A magazine for 20 microplates is lifted and carried by a folding handle. Datum: the handle's pivot axis at the magazine's middle; sizes in mm.
- The magazine is 134.8 wide, and its top lies 15 above the axis. Plates are loaded from above with the handle folded forward.
- Acetal bushes, 10 in diameter and 8 long, press in from the inside at both ends. Each has a 1 mm flange, which lies 0.3 off the magazine's side.
- Folded, the handle rests on the magazine's front corners, whose face lies 47 ahead of the axis.
- A second magazine stands alongside; nothing may pass 84 from the middle.
- Room for a gloved hand above the magazine when raised.
- 250 N pull at the middle of the grip.
- Wiped with 70% ethanol; 300 a year.

The hand wants a rounded bar that changes section between grip and pivots, and 300 a year is a quantity for sand casting. The material is A356, powder coated, with the bores masked.

Every section is an oval, symmetrical about one parting plane, so it leaves the sand without added draft. The grip measures 16.5 x 17 mm and bows forward. Even if the arms gave no support, 250 N over 147 mm between them bends it with 9.2 N·m, or 20 MPa.

The arms thin to 8 mm beside the magazine and stay 22 mm high round the 10 mm bores. Their widest point is about 80 mm from the middle, so the neighbouring magazine stays free. Small 15 mm bosses give the bush flanges a flat face.

The grip's centre lies 79 mm from the axis. Raised, that leaves about 55 mm above the magazine for a gloved hand.

The part in CadQuery (millimetres):

```python
"""Handle."""

from math import cos, radians, sin
import cadquery as cq

BAIL_REACH = 79
BAIL_R = 128
BAIL = [(73.5, 11, 0, 1.5, 4), (73.5, 9.5, 0, 4.5, 12), (73.5, 6, 0, 7, 19), (73.5, 0, 0, 8, 22), (73.5, -9, 0, 8, 22), (73.8, -19, 0, 8.6, 21),
        (74, -29.5, 4, 9, 19.5), (74.8, -40, 10, 10, 18.5), (74.8, -48.6, 25, 12, 17.5), (71.2, -56, 45, 14.5, 17), (63.5, -61.8, 58, 16, 17)]
BAIL += [(BAIL_R * sin(radians(a)), BAIL_R * (1 - cos(radians(a))) - BAIL_REACH, 90 - a, 16.5 - a * a / 600, 17) for a in range(25, -1, -5)]
HUB_X = 68.7
HUB_D = 15
BUSH_D = 10


def bail_section(x, y, turn, width, height):
    c, s = cos(radians(turn)), sin(radians(turn))
    plane = cq.Plane(origin=(x, y, 0), xDir=(c, -s, 0), normal=(-s, -c, 0))
    return (
        cq.Workplane(plane)
        .ellipseArc(width / 2, height / 2, 0, 180, startAtCurrent=False)
        .close()
        .val()
    )


def bail_casting():
    sections = BAIL + [(-x, y, 180 - turn, w, h) for x, y, turn, w, h in BAIL[-2::-1]]
    half = cq.Solid.makeLoft([bail_section(*section) for section in sections])
    bail = cq.Workplane(obj=half).mirror("XY", union=True)
    for x in (-HUB_X - 2.5, HUB_X + 2.5):
        hub = cq.Workplane("YZ", origin=(x, 0, 0)).circle(HUB_D / 2).extrude(2.5, both=True)
        bail = bail.union(hub)
    return bail


bush_holes = cq.Workplane("YZ").circle(BUSH_D / 2).extrude(90, both=True)
handle = bail_casting().cut(bush_holes)

result = handle
```
